A camera mount on a rover's 3 mm deck plate turns on a crossed roller ring, and this piece holds the ring over the servo that drives it. Heights are from the plate's top and radii from the servo's axis: the ring, 20 × 70 × 12 mm, has its upper face at 24, six M3 clearance holes in its outer race on a 57 mm circle and an inner race 41.5 across, and a turntable sweeps over it at 25; the servo's screw heads reach a radius of 41 and a height of 2, its horn is 20 across and 7 high, a stop block stands at a radius of 52, and the plate has four 5 mm holes on a 91 mm circle. The turning load is 2 kg, centred 150 mm up, in jolts of 3 g, outdoors; 20 a year.

The ring's seat decides how true the camera turns, so the piece is round and turned from 6061 bar.

The seat is 70.02 mm across and 12 deep, so the ring drops in and ends flush with the top, 1 mm under the turntable. Below it a 7 mm floor takes six M3 threads that clamp the outer race. The floor's bore, 47 mm, clears the inner race and lets the horn through.

The underside is recessed to 82.5 mm across and 5 deep, because the servo's screw heads stand there.

That leaves an 8.75 mm foot out to the 100 mm outside, just wide enough for four M4 threads from below, and 2 mm short of the stop block. In a jolt the load tips with 2 × 9.81 × 3 × 0.15 = 9 N m, which the 91 mm circle takes easily. The plate's 5 mm holes let the housing settle on the servo's axis before the screws are tightened. It is powder coated, with seat and threads masked.

CAD program (FreeCAD, mm):

```python
"""Pan housing."""

import FreeCAD as App
import Part
from FreeCAD import Vector
from math import cos, radians, sin

PAN_D = 100
PAN_HOUSING_H = 24
PAN_CIRCLE = 91
PAN_BEARING = (20, 41.5, 70, 12)
PAN_BEARING_CIRCLES = (28, 57)
PITCH = {3: 0.5, 4: 0.7, 5: 0.8, 6: 1, 8: 1.25, 12: 1.25, 16: 1.5, 25: 1.5}


def polar(r, angle):
    return r * cos(radians(angle)), r * sin(radians(angle))


def circle_of(d, count, start=0):
    return [polar(d / 2, start + 360 * k / count) for k in range(count)]


def chamfered(profile):
    """(diameter, z) or (diameter, z, chamfer) as plain corners in the XZ plane."""
    corners = [Vector(p[0] / 2, 0, p[1]) for p in profile]
    out = []
    for k, (p, here) in enumerate(zip(profile, corners)):
        beside = (corners[k - 1], corners[(k + 1) % len(corners)])
        out += [here + (other - here).normalize() * p[2] for other in beside] if len(p) > 2 else [here]
    return out


def half_section(profile):
    points = chamfered(profile)
    return Part.Face(Part.makePolygon(points + points[:1]))


def turned(profile):
    return half_section(profile).revolve(Vector(0, 0, 0), Vector(0, 0, 1), 360)


def tapped(d, depth):
    """A blind thread below z = 0, with the tap drill's hole and point under it."""
    core, deep = d - PITCH[d], depth + 3 * PITCH[d]
    return turned([(0, 0), (d, 0), (d, -depth), (core, -depth), (core, -deep), (0, -deep - 0.18 * core)])


def pierce(shape, points, d, reach=800):
    """Round holes square to the XY plane, as far as reach on both its sides."""
    return shape.cut([Part.makeCylinder(d / 2, 2 * reach, Vector(x, y, -reach)) for x, y in points])


def tap(shape, points, d, depth, z, up=1):
    """Blind threads in the face at z, which looks up (1) or down (-1)."""
    tool = tapped(d, depth)
    turn = App.Rotation(Vector(1, 0, 0), 0 if up > 0 else 180)
    return shape.cut([tool.transformed(App.Placement(Vector(x, y, z), turn).toMatrix()) for x, y in points])


PAN_BEARING_Z = PAN_HOUSING_H - PAN_BEARING[3]
PAN_SEAT = PAN_BEARING[2] + 0.02
PAN_HOUSING = [(82.5, 0), (PAN_D, 0, 0.5), (PAN_D, PAN_HOUSING_H, 1), (PAN_SEAT, PAN_HOUSING_H, 0.5), (PAN_SEAT, PAN_BEARING_Z), (47, PAN_BEARING_Z), (47, 5), (82.5, 5)]
OUTER_RING_SCREWS = circle_of(PAN_BEARING_CIRCLES[1], 6, 30)

p = turned(PAN_HOUSING)
p = tap(p, circle_of(PAN_CIRCLE, 4, 45), 4, 9, 0, -1)
p = pierce(p, OUTER_RING_SCREWS, 3)

result = p
Part.show(result)
```
